A plug-in contact has six pairs of copper fingers round a 35 mm stud. Two of these parts, one near each end, guide the pairs and stop them moving inward. The stud's 630 A at 50 Hz passes through the middle.

Measured from the axis:
- Finger pairs every 60 degrees from 0, each 5.0 wide, inner edge at 22.5 radius, back at 31.5. They are fitted from outside, lift outward by 2 and need 0.4 side play.
- Finger heels and lugs bear on the faces, inside 22.5 radius.
- A 36.5 bead passes through; a flat 44 shoulder bears underneath.
- Three posts at 25 radius, at 30, 150 and 270 degrees, with 3.0 tenons to be riveted.
- Spring coils start 2.3 above the underside and must not be touched.

Each pair presses inward with up to 120 N. Axial thrust is 700 N, squeezed between heels and shoulder. Yearly need: 120,000.

A closed ring round an alternating current heats if it is magnetic, so this is stainless steel 304. All its features go straight through, which suits piercing and blanking from 1.5 mm strip. That thickness leaves 0.8 mm under the spring coils.

Six slots, 5.4 wide, run out to the 64.5 mm rim so the fingers can enter from outside. At 2 mm lift a pair still has 6.7 mm of straight slot wall beside it. The slot floors at 22.5 radius are the fingers' stops.

The 39 mm bore clears the bead by 1.25 all round and leaves a 3 mm web behind each slot, twice the thickness, for the heels and lugs to bear on. Six loads of 120 N bend that web by about 0.089 × 120 × 21 = 224 N·mm, or 100 MPa, plus some 25 MPa of compression. Soft 304 carries that.

The three post holes are 3.2 mm, so a 3.0 tenon drops in and swells tight when riveted.

The model, in OpenSCAD:

```openscad
// Support ring.

$fn = 96;

PAIRS = 6;
RING_D = 64.5;
RING_BORE = 39;
RING_T = 1.5;
SLOT_FLOOR = 22.5;  // from the axis: the fingers' stop, which sets the free bore
SLOT_PLAY = 0.4;
SLOT_FLOOR_R = 0.35;
SLOT_MOUTH_R = 0.8;
POSTS = 3;
POST_CIRCLE = 50;
HOLE_D = 3.2;
FINGER_T = 2.5;

module slotted_disc() {
    slot_w = 2 * FINGER_T + SLOT_PLAY;
    difference() {
        circle(d = RING_D, $fn = 192);
        for (i = [0 : PAIRS - 1])
            rotate(i * 360 / PAIRS)
                translate([SLOT_FLOOR, -slot_w / 2])
                    square([RING_D / 2, slot_w]);
    }
}

module outline() {
    difference() {
        // slot floors rounded inside, slot mouths rounded outside
        offset(r = -SLOT_FLOOR_R) offset(delta = SLOT_FLOOR_R)
            offset(r = SLOT_MOUTH_R) offset(delta = -SLOT_MOUTH_R)
                slotted_disc();
        circle(d = RING_BORE, $fn = 192);
        for (i = [0 : POSTS - 1])
            rotate(180 / PAIRS + i * 360 / POSTS)
                translate([POST_CIRCLE / 2, 0])
                    circle(d = HOLE_D);
    }
}

linear_extrude(height = RING_T)
    outline();
```
